- Fixed post of a small fan motor: it aligns two bearings and carries the stator.
- All heights from its lower end, z = 0.
- Bearings: 5.00 mm outside, 2.5 mm wide, at z = 0 to 2.5 and 12.5 to 15. They are glued in and need a stop on their inner sides; the outer rings have a 4.2 mm bore.
- A 2.7 mm spring stands on the upper bearing. The rotor's boss, 5.7 mm across at its end, turns above it at z = 17.9. Under a 20 N push the tube must catch it within 0.5 mm.
- Stator core: 6.26 mm bore, z = 7.9 to 15.95, glued on from above.
- Circuit board: 6.35 mm bore, z = 3 to 3.8, also from above.
- Plastic base: moulded round the tube from z = 0 to 3. It takes the push and 3.3 mN·m of torque.
- Air of -10 to 70 °C; 1,000,000 a year.

Two bearings 12.5 mm apart must share one axis, which moulded plastic seats would hardly hold. The tube is turned from C360 brass bar, which cuts freely, and turned round in a collet for its second seat.

The outside is 6.2 mm, so core and board slide over it. The seats are 5.02 mm to leave room for retaining compound, with 0.59 mm of wall. Between them the bore is 4.3 mm, so the shoulders touch only the outer rings. The lower seat is 2.5 mm deep; the upper is 5 mm deep and also houses the spring.

At 17.5 mm long, the tube catches the boss after 0.4 mm, on the flat left between its two 0.2 mm end chamfers.

A knurled collar, 7 mm across from z = 0.6 to 1.8, sits inside the plastic base. It stops the tube from turning, and takes the push at 20 N / 8.3 mm² = 2.4 MPa.

The model, in OpenSCAD:

```openscad
// Bearing tube.

$fn = 96;

BEARING_D = 5;
BEARING_W = 2.5;
TUBE_D = 6.2;
TUBE_BORE = 4.3;
TUBE_L = 17.5;
TUBE_CHAMFER = 0.2;
TOP_SEAT = 5;
SEAT_D = BEARING_D + 0.02;  // room for retaining compound
COLLAR_D = 7;
COLLAR_AT = 0.6;
COLLAR_L = 1.2;

module tube() {
    rotate_extrude()
        polygon([
            // outside, from the bottom up
            [TUBE_D / 2, 0],
            [TUBE_D / 2, COLLAR_AT],
            [COLLAR_D / 2, COLLAR_AT],  // knurled
            [COLLAR_D / 2, COLLAR_AT + COLLAR_L],
            [TUBE_D / 2, COLLAR_AT + COLLAR_L],
            [TUBE_D / 2, TUBE_L - TUBE_CHAMFER],
            [TUBE_D / 2 - TUBE_CHAMFER, TUBE_L],
            // top seat, bore and bottom seat, from the top down
            [SEAT_D / 2 + TUBE_CHAMFER, TUBE_L],
            [SEAT_D / 2, TUBE_L - TUBE_CHAMFER],
            [SEAT_D / 2, TUBE_L - TOP_SEAT],
            [TUBE_BORE / 2, TUBE_L - TOP_SEAT],
            [TUBE_BORE / 2, BEARING_W],
            [SEAT_D / 2, BEARING_W],
            [SEAT_D / 2, TUBE_CHAMFER],
            [SEAT_D / 2 + TUBE_CHAMFER, 0],
        ]);
}

tube();
```
